A leg orthosis has a free hip hinge between two flat steel bars. This part is the hinge's journal and its outer retainer. Heights count from the lower bar's outer face, on the hinge axis.

- Stands on that face, centred by a 9.97 mm pin that rises 3.5 mm and is tapped M5.
- Runs in a polymer bush of 18 mm bore, in an upper bar whose eye is 3.2 mm thick.
- Holds a thrust washer, 32 mm across and 1.5 mm thick, on each side of the eye. The eye needs 0.2 mm of play on each side.
- Sits inside a cover ring of 35 mm bore whose top is at 11.4 mm; nothing may stand above it.
- Swings at each step, within limits of 20 deg back and 100 deg forward, dry, under 80 N across the axis.
- Three are needed yearly.

The stack sets the journal: 3.2 mm of eye, two 1.5 mm washers and 0.4 mm of play make 6.6 mm. Because the journal is drawn tight on the lower bar, the screw can't squeeze the washers, and the hinge stays free however hard it is tightened.

It is turned from 6061 bar in two set-ups. Plain aluminium would wear against the bush, so it is hard anodised. The journal is 17.97 mm across, and 80 N over 18 x 3 mm of bush is only 1.5 MPa. The drawn sizes hold after anodising: a 0.05 mm coat grows by half its thickness on each side, which would use up the 0.03 mm clearance in the bush and over the pin. For that coat the journal is turned to 17.92 mm and the recess bored to 10.05 mm.

The head is 34 mm across, which backs the whole 32 mm washer and clears the cover ring by 0.5 mm all round. It ends at 11.4 mm, level with the ring, and its rim is chamfered 1.5 mm.

A 10 mm recess, 4 mm deep, fits over the pin with 0.5 mm to spare at its end, so the journal's face seats first. The M5 head is countersunk.

CAD program (FreeCAD, mm):

```python
"""Hip cap. Its journal is drawn tight on the lower bar, and holds the upper bar between two wide thrust washers, which take the side loads."""

import math
import FreeCAD as App
import Part
from FreeCAD import Vector

SHEET_T = 4
PLAY = 0.2                          # on each side of an eye
CLEAR = {3: 3.4, 4: 4.5, 5: 5.5, 6: 6.6}    # ISO 273 medium
SINK = 2.24                         # ISO 10642 head, in thread diameters
SLIP = 0.03                         # comes off each pilot
HIP_CAP_D = 34
HIP_COVER_T = 6
HIP_JOURNAL_D = 18
HIP_WASHER = (32, 1.5)
HIP_EYE_T = 3.2
HIP_SPOT = 0.3
HIP_PIN_D = 10
HIP_CAP_SEAT = 4
HIP_GAP = HIP_WASHER[1] + PLAY


def chamfered(corners):
    """The outline through corners (radius, z); a third number chamfers that corner."""
    points = []
    for before, at, after in zip(corners[-1:] + corners, corners, corners[1:] + corners[:1]):
        if len(at) == 2:
            points.append(at)
            continue
        for other in (before, after):
            share = at[2] / math.dist(at[:2], other[:2])
            points.append((at[0] + (other[0] - at[0]) * share, at[1] + (other[1] - at[1]) * share))
    return points


def half_section(corners):
    points = [Vector(r, 0, z) for r, z in chamfered(corners)]
    return Part.Face(Part.makePolygon(points + points[:1]))


HIP_JOURNAL_L, HIP_CAP_L = HIP_EYE_T + 2 * HIP_GAP, HIP_GAP - HIP_SPOT + SHEET_T + HIP_COVER_T
# the last corner's chamfer is the countersink
HIP_CAP = [(CLEAR[5] / 2, HIP_CAP_SEAT), (HIP_PIN_D / 2, HIP_CAP_SEAT), (HIP_PIN_D / 2, 0, 0.3), ((HIP_JOURNAL_D - SLIP) / 2, 0, 0.3), ((HIP_JOURNAL_D - SLIP) / 2, HIP_JOURNAL_L),
           (HIP_CAP_D / 2, HIP_JOURNAL_L), (HIP_CAP_D / 2, HIP_CAP_L, 1.5), (CLEAR[5] / 2, HIP_CAP_L, (SINK * 5 - CLEAR[5]) / 2)]

cap = half_section(HIP_CAP).revolve(Vector(0, 0, 0), Vector(0, 0, 1), 360)

result = cap
Part.show(result)
```
